The outer leg of a track frame needs stiffening where it carries the idler, and the side guard needs something to screw to. One piece should do both jobs. We build 40 a year.

Datum: idler axle centre, distances forward and up.

- The leg is a steel plate 4 thick. Its upper edge lies 30 above the axle, and it narrows from 92 high at −130 to 60 at −40. Its top web ends 130 behind the axle; from there forward the leg stands alone.
- The guard's inner face is 12 outside the leg. It is 3 thick and held by M5 × 12 screws at −122, −81, −40 and +1, all 3 above the axle.

When the robot turns on the spot, the idler pushes the leg outward with up to 1 kN. Mud and water get everywhere.

The 4 mm leg cannot take the side load alone: 1,000 N × 130 mm on 245 mm³ is 530 MPa. A flat bar welded along it makes a section 16 deep.

The bar is 30 × 12, sawn from S235 stock, so its thickness fills the gap and the guard lies flat on it. At the rearmost screw hole the joined section has about 1,400 mm³, which brings the stress to 122 Nm / 1,400 mm³ = 87 MPa.

It is 200 long, from 182 behind the axle to 18 ahead. The rear 52 mm overlap the part of the leg that still has its web, so the stiffness does not end at the weak spot.

Four M5 threads go right through. The screws engage 9 mm, and the holes can be drilled and tapped from one side.

The model, in build123d:

```python
"""Guard rail. x forward, with the idler axle at x = 450; y up, 0 on the screws' line, 3 above the axle; z outward, 0 on the leg's outer face."""

from build123d import *

sheet_t = 3
track_x = 305
frame_half = 60
guard_half = 380
guard_screw_ys = [328 + 41 * k for k in range(4)]
guard_gap = guard_half - sheet_t - track_x - frame_half
rail_span, rail_h = (268, 468), 30  # stiffens the outer leg where it carries the idler


def rod(d, z0, z1, at=((0, 0),), mode=Mode.ADD):
    with Locations(*[(x, y, min(z0, z1)) for x, y in at]):
        Cylinder(d / 2, abs(z1 - z0), align=(Align.CENTER, Align.CENTER, Align.MIN), mode=mode)


def bore(d, z0, z1, at=((0, 0),)):
    rod(d, z0, z1, at, Mode.SUBTRACT)


def block(xs, ys, zs, mode=Mode.ADD):
    with Locations((sum(xs) / 2, sum(ys) / 2, sum(zs) / 2)):
        Box(abs(xs[1] - xs[0]), abs(ys[1] - ys[0]), abs(zs[1] - zs[0]), mode=mode)


def make_leg_rail():
    with BuildPart() as part:
        block(rail_span, (-rail_h / 2, rail_h / 2), (0, guard_gap))
    return part.part


with BuildPart() as part:
    add(make_leg_rail())
    bore(5, 0, guard_gap, [(y, 0) for y in guard_screw_ys])

result = part.part
```
